The only power source of a small wind-up walker, wound by finger and thumb.

- Five turns of winding, clockwise seen from the knob, must drive the train; at least 3 N mm half wound.
- Fingers should never need more than 10 N mm.
- Chamber: 12.4 mm across, 3.2 mm deep, on the same axis as the arbor. Four notches in its wall at 90°, each with a floor of 0.55 mm radius centred 6.45 mm from the axis. The outer end must hold there in running and slip when overwound.
- Arbor: 5.4 mm across, with a pocket behind a rounded lip of 0.4 mm radius. The inner end must hold there in winding and come free without damage if the arbor is turned the wrong way.
- Life 1,000 winds, greased, after weeks of sea freight.
- 100,000 a year.

Room and turns come first. A strip 0.1 mm thick and 408 mm long fills about 42 % of the space between arbor and wall. Packed at the wall it makes about 11.5 coils, and on the arbor about 18, so 6.5 turns are there and five are used.

At 3.0 mm wide it clears the chamber by 0.1 mm each side. Fully wound it gives 5.8 N mm at 6 × 5.8 / (3 × 0.1²) = 1160 MPa. That is high, so it is hard 301 strip, stress relieved after coiling. Life needs a test. The stainless grade also suits the sea freight.

The program shows the spring as it lies in the chamber. It must not be coiled to that shape: winding would then add under four turns to it, and give only about 2.8 N mm when full. For 5.8 N mm every working coil must be bent by 0.12 per mm of curvature between free and fully wound. So the working coils are made wider, from about 4.3 mm radius at the inside to 9.5 mm at the outside, the first coil to 3 mm and the tail to 20 mm.

The inner end bends back 160° round the lip, at 0.45 mm radius. The first coil hugs the arbor and covers this hook. Turned backward, the hook can slide out.

The outer end is a short tail with a bump, also of 0.45 mm radius, which sits in a notch and jumps out when overwound.

CAD program (CadQuery, mm):

```python
"""Mainspring. Hard strip in half-circle coils: a hook that is bent back, one coil that hugs the arbor and covers it, the working coils, a tail and its bump. Drawn as it lies in the chamber; free, it is wider."""

import math
import cadquery as cq

SPRING_W, SPRING_T = 3.0, 0.1
CHAMBER_R = 6.2
ARBOR_D = 5.4
BEND_R, HOOK_BEND, HOOK_IN = 0.45, 160, 0.5  # least radius of the strip; the inner hook is bent back under a lip of the arbor
COIL_IN, COIL_OUT = (ARBOR_D + SPRING_T) / 2, CHAMBER_R - SPRING_T
COIL_PITCH = 0.22
OPEN_HALVES = 25
COIL_RADII = [COIL_IN, COIL_IN, COIL_IN + 2 * SPRING_T, *(COIL_OUT - k * COIL_PITCH / 2 for k in range(OPEN_HALVES, -1, -1))]
HALF_COILS = [(180, (a + b) / 2) for a, b in zip(COIL_RADII, COIL_RADII[1:])]
TAIL_ANGLE = 50
BUMP_RISE, BUMP_FALL, BUMP_END = 80, 60, 0.2
COILS = [(HOOK_BEND, BEND_R), *HALF_COILS, (TAIL_ANGLE, COIL_OUT), (-BUMP_RISE, BEND_R), (BUMP_RISE + BUMP_FALL, BEND_R)]


def polar(r, angle):
    return cq.Vector(r * math.cos(math.radians(angle)), r * math.sin(math.radians(angle)))


HOOK_AT = cq.Vector(COIL_IN - BEND_R, 0)  # centre of the inner hook's bend
HOOK_WAY = polar(1, 90 - HOOK_BEND)
HOOK_TIP = HOOK_AT + polar(BEND_R, -HOOK_BEND) - HOOK_WAY * HOOK_IN

# middle line of the strip: points and headings, with the middle and the end of each arc
point, heading = HOOK_TIP + HOOK_WAY * HOOK_IN, 90 - HOOK_BEND
strip = [(HOOK_TIP, heading), (point, heading)]
for angle, radius in COILS:
    turn = math.copysign(radius, angle)
    centre = point + polar(turn, heading + 90)
    for part_angle in (angle / 2, angle):
        strip.append((centre + polar(turn, heading + part_angle - 90), heading + part_angle))
    point, heading = strip[-1]
strip.append((point + polar(BUMP_END, heading), heading))


def side(offset):
    return [(p + polar(offset, way + 90)).toTuple()[:2] for p, way in strip]


def draw_side(outline, points):
    outline = outline.lineTo(*points[1])
    for middle, end in zip(points[2:-1:2], points[3:-1:2]):
        outline = outline.threePointArc(middle, end)
    return outline.lineTo(*points[-1])


left, right = side(SPRING_T / 2), side(-SPRING_T / 2)[::-1]
outline = draw_side(cq.Workplane("XY").moveTo(*left[0]), left)
outline = draw_side(outline.lineTo(*right[0]), right).close()

result = outline.extrude(SPRING_W / 2, both=True)
```
